The last stage of a conveyor roller's planetary gearbox ends in this part, which gathers the push of four planets and turns the output shaft with up to 2.8 N m, in both directions and with a jolt at every box. Counting from its face toward the planets, these are 11 mm wide and start 0.2 mm in front, on 3 mm m6 pins 24 mm long set on a 22.4 mm circle; the shaft enters from behind with a hexagon 9.52 mm across flats and 10.82 mm over corners, and its 15 mm collar bears at 10.5 mm. All this turns at up to 400 rpm inside ring-gear teeth 31.3 mm across, greased for life, and production is 50,000 a year.

Pins on one side and a hexagon through the middle can share one outline that runs straight through the part. Pressing and sintering in steel makes that outline cheaply at this volume. Only the pin holes are reamed.

Each pin pushes with 2,800 / (4 x 11.2) = 62 N, centred 5.7 mm in front of the face. The holes are 10.5 mm deep, the full thickness up to the shaft's collar. Even if nothing held the pins' free ends, the pressure at the hole's edge would be about 6 x 62 x 10.95 / (3 x 10.5²) + 62 / (3 x 10.5) = 14 MPa. The holes are 2.99 mm, a light grip, because sintered steel stretches little.

The hexagon is 9.5 mm across flats, 0.02 mm under the shaft. Sintering alone can scatter by as much, so the hexagon must be sized in a die afterwards, to ±0.007 mm across flats, and the shaft's held as closely. At least 0.02 - 2 x 0.007 = 0.006 mm of grip is then left, and there is no play to hammer out at each reversal. The 30 mm outside clears the ring gear by 0.6 mm.

CAD program (CadQuery, mm):

```python
"""Second carrier."""

import math

import cadquery as cq

LEAD = 0.5
PIN_D = 3
PIN_SEAT = PIN_D - 0.01  # a light grip on m6, as sintered steel stretches little
MODULE = 0.7
SUN = 18
PLANET = 14
PLANETS = 4
ORBIT = MODULE * (SUN + PLANET) / 2
CARRIER_D = 30
CARRIER2_L = 10.5
FLUTE_W, FLUTE_DEPTH = 5, 0.8
OUTPUT_AF = 9.5
OUTPUT_CORNERS = 10.8


def hexagon(flats, corners, start, end):
    plane = cq.Workplane("XY").workplane(offset=start)
    rounding = plane.circle(corners / 2).extrude(end - start, combine=False)
    return (
        plane.polygon(6, flats / math.cos(math.pi / 6))
        .extrude(end - start, combine=False)
        .intersect(rounding)
    )


flutes = (
    cq.Workplane("XY")
    .polarArray(CARRIER_D / 2 - FLUTE_DEPTH + FLUTE_W / 2, 180 / PLANETS, 360, PLANETS)
    .rect(FLUTE_W, FLUTE_W)
    .extrude(CARRIER2_L)
    .edges("|Z")
    .fillet(LEAD)
)

carrier = (
    cq.Workplane("XY")
    .circle(CARRIER_D / 2)
    .polarArray(ORBIT, 0, 360, PLANETS)
    .circle(PIN_SEAT / 2)
    .extrude(CARRIER2_L)
    .cut(flutes)
    .cut(hexagon(OUTPUT_AF, OUTPUT_CORNERS, 0, CARRIER2_L))
)

result = carrier
```
